The outer end of a drone's wing needs closing. Upper and lower skins, of 1.1 mm ABS sheet, stop there with nothing between them. Datum: the trailing edge on the chord plane, x forward, z up.

- Wing section at the tip: chord 236 mm, 13% thick, 3.5% camber, trailing edge 2.4 mm.
- The closure lies between the skins, flush with their ends, with a 0.16 mm glue line.
- A guide tube of 5 mm comes out at x = 55, z = 5.25 and is bonded in. The aileron's hinge rod is drawn out through it.
- While one wing is being rigged, the tip may rest on the ground with about 10 N.
- It stays visible, in black.
- It must suit either wing; 200 a year.

The section is given, so what remains is the sheet. Black ABS needs no paint and bonds to ABS skins with the same adhesive. It is routed, because under a laser ABS melts and gives off hydrogen cyanide, and a flat plate can be turned over to suit the other wing.

I make it 4 mm thick. The glue holds only on the plate's edge, and that edge also takes the knock when the tip is set down. Spread over the edge, 10 N is nothing; grit and repeated use are the real wear.

The outline is the wing's section less the skin and the glue line, 1.26 mm in all. It runs back to 4 mm from the trailing edge, where the plate is still 1 mm high; a finer point could chip under the cutter. If it stopped at 12 mm, it would leave a wedge open that is 3.7 mm high. The wedge that remains is 1.4 mm high and narrows to 0.2 mm at the edge. I fill it with a black gap-filling adhesive, 4 mm deep, when the plate is bonded in.

One 5.1 mm hole holds the guide tube, so the hinge rod can be pulled out from the tip without opening the wing.

The model, in build123d:

```python
"""Tip rib, drawn flat: x forward from the wing's trailing edge, y up (the brief's z), and its thickness along z."""

import math
from build123d import *

UPPER, LOWER = 1, -1
BOND = 0.16  # glue line between a skin and what is bonded to it
PLAY = 0.2  # on the size of a seat; the guide tube's hole takes half of it
SPAN = 3000
ROOT_Y = 136
PANEL = SPAN / 2 - ROOT_Y
ROOT_CHORD, TIP_CHORD = 276, 236
WING_FOIL = (0.13, 0.035, 1.2)  # thickness and camber as shares of the chord, half the trailing edge
SKIN = 1.1
TIP_RIB = 4
RIB_TAIL = 24
TIP_TAIL = 4  # the plate is still 1 mm high there; adhesive fills the wedge behind it
AILERON_X = 55
AILERON_Z = 5.25
GUIDE_D = 5


def curve(points):
    return Edge.make_spline(points, parameters=list(range(len(points))))


def closed(*chains):
    """A face bounded by smooth curves through these chains of points, joined by straight lines."""
    edges = []
    for chain, following in zip(chains, [*chains[1:], chains[0]]):
        if len(chain) > 1:
            edges.append(curve(chain))
        if (chain[-1] - following[0]).length > 1e-6:
            edges.append(Edge.make_line(chain[-1], following[0]))
    return Face(Wire(edges))


def foil_point(chord, foil, half, share):
    """A NACA four-digit section in the XZ plane, from its trailing edge; share is measured from the leading edge."""
    thick, camber, edge = foil
    line = camber * (0.8 * share - share ** 2) / 0.16 if share < 0.4 else camber * (0.2 + 0.8 * share - share ** 2) / 0.36
    depth = 5 * thick * (0.2969 * math.sqrt(share) - 0.126 * share - 0.3516 * share ** 2 + 0.2843 * share ** 3 - 0.1036 * share ** 4)
    return Vector(chord * (1 - share), 0, chord * (line + half * depth) + half * edge * share)


def foil_line(chord, foil, half, y=0, inset=0, tail=0, count=16):
    """Points from the leading edge back to x = tail, so far inside the surface."""
    points = [Vector(chord - inset, y, 0)]
    for k in range(1, count + 1):
        share = (1 - tail / chord) * (k / count) ** 2
        point = foil_point(chord, foil, half, share)
        along = (foil_point(chord, foil, half, share + 1e-5) - point).normalized()
        inward = Vector(-along.Z, 0, along.X) * half if k < count else Vector(0, 0, half / along.X)
        points.append(point + inward * inset + Vector(0, y, 0))
    return points


def foil_face(chord, foil, y=0, inset=0, tail=0):
    return closed(foil_line(chord, foil, UPPER, y, inset, tail)[:0:-1] + foil_line(chord, foil, LOWER, y, inset, tail))


def chord_at(y):
    return ROOT_CHORD + (TIP_CHORD - ROOT_CHORD) * y / PANEL


def rib_face(y, inset=SKIN + BOND, tail=RIB_TAIL):
    """The wing's section at y, laid at y = 0."""
    return foil_face(chord_at(y), WING_FOIL, 0, inset, tail)


with BuildPart() as plate:
    with BuildSketch():
        add(rib_face(PANEL, tail=TIP_TAIL).moved(Rot(-90, 0, 0)))
        with Locations((AILERON_X, AILERON_Z)):
            Circle((GUIDE_D + PLAY / 2) / 2, mode=Mode.SUBTRACT)
    extrude(amount=TIP_RIB)

result = plate.part
```
